This is the floating middle piece between a servo motor's shaft and its encoder's spindle. Each shaft end carries a steel dog with two wings: 4.01 mm wide, 3 thick, 23 across the tips, on a 14 mm hub. The two dogs stand at right angles. Between the backs of their wings there are 8.0 mm, and the housing leaves 28 mm in diameter.

The shafts can be a few hundredths out of line, which this part has to take up by sliding. It must pass on the angle without any backlash, from cold up to 100 °C, and the torque is only that of two tiny bearings. The encoder is pushed on blind, with its dog as much as 4° off, and has to find its way in.

It will be fitted once and then perhaps again after a repair. 20,000 a year.

A plastic ring slides on steel without oil, but most plastics grow far more than steel and would lose their grip when hot. PPS-GF40 grows nearly as the dogs do, and I take a sliding grade with PTFE.

The ring is moulded plain, 24 mm outside, 15.4 in the bore and 7.6 long. That leaves 0.2 at each end of the 8.0 mm space, so it floats but cannot fall out of engagement. The bore clears the 14 mm hubs by 0.7 all round.

A mould would not hold the slots' width, so they are milled afterwards, one across each end at right angles. They are 4.00 wide for the 4.01 wings, a hundredth tight, and 3 deep. Each flank of slot and wing may still be 0.01 off, so a chance pair could be as much as 0.03 loose. Slots and dogs are therefore gauged, sorted and paired to be 0.005 to 0.015 tight. The bore takes away the place where the two slots would cross, so 4.6 mm of material remains under each, which is enough for so little torque.

Each slot's mouth has a 1 mm chamfer at 45°. At the wing's tip, 11.5 mm out, that catches a dog about 4.5° off and turns it in as the encoder is pushed home. This holds only while the ring sits within 0.1 of the shaft's centre. Along the first dog it can sit 0.7 off, and a dog 4° off adds 0.8 at its tip: 1.5 in all, which would land on the ring's face. So the ring is pushed on with a plug that fits its bore and has a point for the centre hole in the shaft's end.

CAD program (CadQuery, mm):

```python
"""Coupling ring. Once it sits centred on the shaft, the chamfered mouths of its slots turn a dog in from 4.5 degrees off."""

from math import radians, tan
import cadquery as cq

CORE_DRAFT = 2
RESIN_DRAFT = 0.5
FRAME_FRONT = -18
FRAME_L = 79
BRACKET_L = 27
FRAME_REAR = FRAME_FRONT - FRAME_L
BRACKET_REAR = FRAME_REAR - BRACKET_L
REAR_BEARING = (20, 47, 14)
REAR_BEARING_AT = -102
DOG_W = 4
DOG_T = 3
DOG_BOSS = 0.5
OLDHAM_D, OLDHAM_BORE, OLDHAM_PLAY, OLDHAM_LEAD = 24, 15.4, 0.2, 1
DOG_AT = REAR_BEARING_AT - REAR_BEARING[2] - 1
SPINDLE_FRONT_BEARING = -2


def lean(height, angle=CORE_DRAFT):
    return abs(height) * tan(radians(angle))


SPINDLE_DOG_AT = BRACKET_REAR + SPINDLE_FRONT_BEARING
OLDHAM_L = DOG_AT - SPINDLE_DOG_AT - 2 * (DOG_BOSS + OLDHAM_PLAY)


def ring_blank():
    slope = lean(OLDHAM_L, RESIN_DRAFT + 0.1)
    return (
        cq.Workplane("XZ")
        .polyline([(OLDHAM_BORE / 2, 0), (OLDHAM_D / 2, 0), (OLDHAM_D / 2 - slope, OLDHAM_L), (OLDHAM_BORE / 2 + slope, OLDHAM_L)])
        .close()
        .revolve(360, (0, 0), (0, 1))
    )


side = [(DOG_W / 2 + OLDHAM_LEAD, 0), (DOG_W / 2, OLDHAM_LEAD), (DOG_W / 2, DOG_T)]
slot = side + [(-x, z) for x, z in side[::-1]]
front_slot = cq.Workplane("XZ").polyline(slot).close().extrude(OLDHAM_D, both=True)
rear_slot = cq.Workplane("YZ").polyline([(y, OLDHAM_L - z) for y, z in slot]).close().extrude(OLDHAM_D, both=True)

result = ring_blank().cut(front_slot).cut(rear_slot)
```
